This part carries a model truck's left rear wheel, at the end of a swinging lower arm. Origin: middle of the hub on the wheel's axis; x outward, y rearward, z up, in mm.

- Axle: 5 mm, in two ball bearings of 5 × 11 × 5, whose outward faces lie at x ±7.5.
- Arm: a fork 12.6 wide in y; a 3 mm pin at x −13, z −11, on which the hub swings.
- Upper link: a ball at (−14, −6, 21), 7 long, on a 2.9 × 16 mm screw put in from the front.
- Keep clear of a spinning drive cup, 13 in diameter, from x −8.4 inward, and of the rim's 70 mm bore.
- Landing: 62 N upward at the wheel's middle, x 14.
- Grit and grass; 25 a year.

The wheel hangs outside both bearings, so a 62 N landing loads the outer one with 62 × 19 / 10 = 118 N. On its seat that is only 118 / (11 × 5) = 2.1 MPa, which PA12 carries. The hub is sintered from powder with 0.3 mm of stock in the seats. These are milled 0.06 mm under the bearing's size, as a sintered bore is too rough a fit.

The barrel is 16 mm across, which leaves 2.5 mm of wall round the bearings. The web to the lower pin stays below z −7.6, and so passes the drive cup by 1.1 mm. The pivot is 12 mm wide in its fork and reamed to 3.05 mm.

The link holds the wheel upright with 62 × 27 / 32 = 52 N. Its arm is 9.5 mm thick and 11 mm wide at the root, where it bends at 52 × 12 / (9.5 × 11² / 6) = 3.3 MPa. The ball stands 8.25 mm ahead of the arm's middle, and so bends it sideways too, which adds about 2 MPa. PA12 carries the 5 MPa or so that this makes. The screw gets 9 mm of grip.

The part in build123d (millimetres):

```python
"""Left hub."""

import math
from functools import cache
from build123d import *

WHEELBASE = 280
TAIL = Pos(0, WHEELBASE, 67.5)  # midway between the rear arms' inner pins
PILOT = 2.3
PLAY, RUN = 0.3, 0.05  # between sintered faces; in the pivots' reamed bores
PIN_D = 3
PIN_HOLE = PIN_D + RUN
BALL_L = 7
AXLE_D = 5
HUB_W = 6
HUB_R, HUB_L = 7.5, 7.5
SQUEEZE = 0.06  # interference in a milled nylon seat; each bearing is also trapped between a lip and a shoulder, the inner one's on the axle and the outer one's on the wheel hex
BEARING_D, BEARING_W, BEARING_LIP = 11 - SQUEEZE, 5, 8.6  # seat of a ball bearing 685
REAR = dict(base=TAIL, arm=78, hub_pin=(-13, -11), hub_ball=(-14, 21), inner_ball=(30, 28.5), link_y=-6, shock_top=(53.5, 84), shock_at=53, shock_y=-17)


def polar(r, angle, about=(0, 0)):
    return (about[0] + r * math.cos(math.radians(angle)), about[1] + r * math.sin(math.radians(angle)))


def at(frame, x=0, y=0, z=0):
    return (frame * Pos(x, y, z)).position


def way(frame, x=0, y=0, z=1):
    return (at(frame, x, y, z) - frame.position).normalized()


def aim(point, z, x=None):
    """A frame at the point, with its z along the given way and its x as near to x as can be."""
    z = Vector(z).normalized()
    if x is None:
        return Location(Plane(origin=point, z_dir=z))
    return Location(Plane(origin=point, x_dir=Vector(x) - z * Vector(x).dot(z), z_dir=z))


LOW = (Align.CENTER, Align.CENTER, Align.MIN)
CUT = Mode.SUBTRACT


def rod(a, b, d, mode=Mode.ADD):
    with Locations(aim(a, Vector(b) - Vector(a))):
        Cylinder(d / 2, (Vector(b) - Vector(a)).length, align=LOW, mode=mode)


def bore(a, b, d):
    rod(a, b, d, CUT)


def lead_in(mouth, inward, d, c=0.4):
    with Locations(aim(mouth, inward)):
        Cone(d / 2 + c, d / 2 - 0.1, c + 0.1, align=LOW, mode=CUT)


def outline(points, r=0):
    """A polygon with rounded corners; a third number gives that corner a radius of its own."""
    area = sum(p[0] * q[1] - q[0] * p[1] for p, q in zip(points, [*points[1:], points[0]]))
    with BuildSketch() as sketch:
        Polygon(*[p[:2] for p in (points if area > 0 else points[::-1])], align=None)
        for p in points:
            if radius := p[2] if len(p) > 2 else r:
                fillet(sketch.vertices().sort_by_distance((*p[:2], 0))[0], radius)
    return sketch.sketch


def tangent(a, b):
    """Where a taut belt leaves disc a and meets disc b, going anticlockwise. A disc is (u, v, radius)."""
    angle = math.degrees(math.atan2(b[1] - a[1], b[0] - a[0]) - math.acos((a[2] - b[2]) / math.dist(a[:2], b[:2])))
    return angle, polar(a[2], angle, a), polar(b[2], angle, b)


def belt(*discs):
    """The shape inside a taut belt round discs that are listed anticlockwise."""
    runs = [tangent(a, b) for a, b in zip(discs, [*discs[1:], discs[0]])]
    with BuildSketch() as sketch:
        with BuildLine():
            for disc, (before, _, meets), (angle, leaves, onward) in zip(discs, [runs[-1], *runs], runs):
                ThreePointArc(meets, polar(disc[2], before + (angle - before) % 360 / 2, disc), leaves)
                Line(leaves, onward)
        make_face()
    return sketch.sketch


def along_y(sketch, y0, y1, mode=Mode.ADD, frame=Pos()):
    extrude(frame * (Plane.XZ.offset(-y0) * sketch), y1 - y0, dir=way(frame, 0, 1, 0), mode=mode)


def hub_pivot(x, z):
    bore((x, -HUB_W, z), (x, HUB_W, z), PIN_HOLE)
    for s in (1, -1):
        lead_in((x, s * HUB_W, z), (0, -s, 0), PIN_HOLE, 0.3)


def bearing_seats():
    bore((-HUB_L, 0, 0), (HUB_L, 0, 0), AXLE_D + 2 * PLAY)
    for s in (1, -1):
        bore((s * (HUB_L - BEARING_W - 0.6), 0, 0), (s * HUB_L, 0, 0), BEARING_LIP)
        bore((s * (HUB_L - BEARING_W), 0, 0), (s * HUB_L, 0, 0), BEARING_D)
        lead_in((s * HUB_L, 0, 0), (-s, 0, 0), BEARING_D, 0.3)


@cache
def make_left_hub():
    (px, pz), (bx, bz) = REAR["hub_pin"], REAR["hub_ball"]
    face = REAR["link_y"] + BALL_L / 2
    with BuildPart() as part:
        rod((-HUB_L, 0, 0), (HUB_L, 0, 0), 2 * HUB_R + 1)
        along_y(outline([(px, pz + 3.4), (-HUB_L, pz + 3.4), (-HUB_L, -4), (5, -4), (5, -9, 3), (-4, pz - 3.4, 3), (px, pz - 3.4)]), -HUB_W, HUB_W)
        rod((px, -HUB_W, pz), (px, HUB_W, pz), 6.8)
        along_y(belt((-1.5, 9, 5.5), (bx, bz, 4)), face, HUB_W + 1)
        bearing_seats()
        hub_pivot(px, pz)
        bore((bx, face, bz), (bx, HUB_W + 1, bz), PILOT)
    return part.part


result = make_left_hub()
```
